Design a hinge block for the steel flap over a feeder's keypad. Two identical blocks carry the flap. Datum: under the pin's axis, on the flat top where the block stands; y to the rear, z up.

- Pin: 4 mm diameter, 50 mm long, along x at z 16.75, held fast in the block.
- The flap has a curled tab, 36 mm wide, 4.4 mm in bore and 4.2 mm in outer radius, that turns on the pin. It leaves the block toward the front, 30 degrees downward when shut. The flap's full width begins 15 mm along it from the pin's axis, with its underside 2.2 mm above that axis.
- Opened, the flap must stop by itself, leaning 5 to 12 degrees past upright.
- Two 3.5 mm tapping screws fix the block at x ±10.
- The flat top begins at y −6, behind a crease rounded to a radius of 27 mm; a lid's edge stands at y 16.
- Washed daily, 300 a year, flap 0.8 kg.

The block serves as bearing and stop in one, which saves a separate stay. It is 55 × 20 × 28 mm, with a pocket 38 mm wide that is open to the front. In a pocket of 37 mm the 36 mm tab would have 0.5 mm to each cheek, but its curl would meet the pocket's rounded rear corners after only 0.2 mm, too little for two blocks to line up by. At 38 mm it has 0.7 mm of play on each side. The cheeks, 8.5 mm thick, hold the pin in a 3.95 mm reamed bore, a light press fit.

The pocket's rear wall begins 6 mm behind the pin and rises 11.2 mm above it. The open flap leans on its upper edge: atan(6/11.2) less asin(4.2/12.7) gives 9 degrees past upright. The wall is 4 mm thick, and its back stays 6 mm clear of the lid.

The cheeks' front upper edges have a 2 mm chamfer, or the flap could catch on them. Left square, they would lie 15.05 mm from the pin's axis, and the flap's full-width edge swings past at 15.16 mm; the curl's 0.2 mm of slack on the pin would use up that gap. The chamfer brings the cheeks back to 13.8 mm from the axis, which leaves over 1 mm even with that slack.

The 5 mm floor has two 3.8 mm screw holes; the screw heads stay below the turning curl. The block's front 4 mm reach over the crease's rounding, with a gap of up to 0.3 mm; the screws hold it on the flat behind.

Acetal does not rust or need paint. At 300 a year it is milled from bar, with 3.2 mm corners that a 6 mm cutter can follow.

CAD program (FreeCAD, mm):

```python
"""Flap knuckle."""

import math
import FreeCAD as App
import Part
from FreeCAD import Vector

BUMPER_H = 4
SHELL_H = 948
SLOPE_Y = -228
SLOPE = 30
TOP_T = 25
TOP_Z = SHELL_H + TOP_T
CREASE_Y = SLOPE_Y - TOP_T * math.tan(math.radians(SLOPE / 2))
FLAP_TAB = 36
FLAP_PIN_D = 4
FLAP_PIN_UP = 20
CURL_R = 2.2
KNUCKLE_W = 55
KNUCKLE_D = 20
KNUCKLE_H = 28
KNUCKLE_BOLTS = 20
KNUCKLE_BACK, KNUCKLE_R = 6, 3.2  # the wall behind the pin is the open flap's stop
KEYPAD_T = 6


def rounded(w, d, h, r, at=(0, 0, 0)):
    x, y, z = at
    block = Part.makeBox(w, d, h, Vector(x - w / 2, y - d / 2, z))
    return block.makeFillet(r, [e for e in block.Edges if e.BoundBox.ZLength > h / 2])


def pair(span, at=(0, 0)):
    return [(at[0] - span / 2, at[1]), (at[0] + span / 2, at[1])]


CONSOLE = App.Placement(Vector(0, CREASE_Y, TOP_Z), App.Rotation(Vector(1, 0, 0), SLOPE))
FLAP = CONSOLE * App.Placement(Vector(0, FLAP_PIN_UP, KEYPAD_T + BUMPER_H - CURL_R), App.Rotation())
KNUCKLE_PIN_Z, KNUCKLE_FLOOR = FLAP.Base.z - TOP_Z, 5


def knuckle_pocket():
    return rounded(FLAP_TAB + 2, 2 * KNUCKLE_D, KNUCKLE_H, KNUCKLE_R,
                   (0, KNUCKLE_BACK - KNUCKLE_D, KNUCKLE_FLOOR))


knuckle = rounded(KNUCKLE_W, KNUCKLE_D, KNUCKLE_H, 3)

# a 2 mm chamfer, clear of the flap's swing
front = -KNUCKLE_D / 2
wedge = Part.Face(Part.makePolygon([
    Vector(-KNUCKLE_W, front - 2, KNUCKLE_H - 4),
    Vector(-KNUCKLE_W, front + 4, KNUCKLE_H + 2),
    Vector(-KNUCKLE_W, front - 2, KNUCKLE_H + 2),
    Vector(-KNUCKLE_W, front - 2, KNUCKLE_H - 4),
])).extrude(Vector(2 * KNUCKLE_W, 0, 0))
knuckle = knuckle.cut(wedge)

knuckle = knuckle.cut(knuckle_pocket())
knuckle = knuckle.cut(Part.makeCylinder((FLAP_PIN_D - 0.05) / 2, 2 * KNUCKLE_W,
                                        Vector(-KNUCKLE_W, 0, KNUCKLE_PIN_Z), Vector(1, 0, 0)))
for x, y in pair(KNUCKLE_BOLTS):
    knuckle = knuckle.cut(Part.makeCylinder(3.8 / 2, KNUCKLE_FLOOR + 2, Vector(x, y, -1)))

result = knuckle.removeSplitter()
Part.show(result)
```
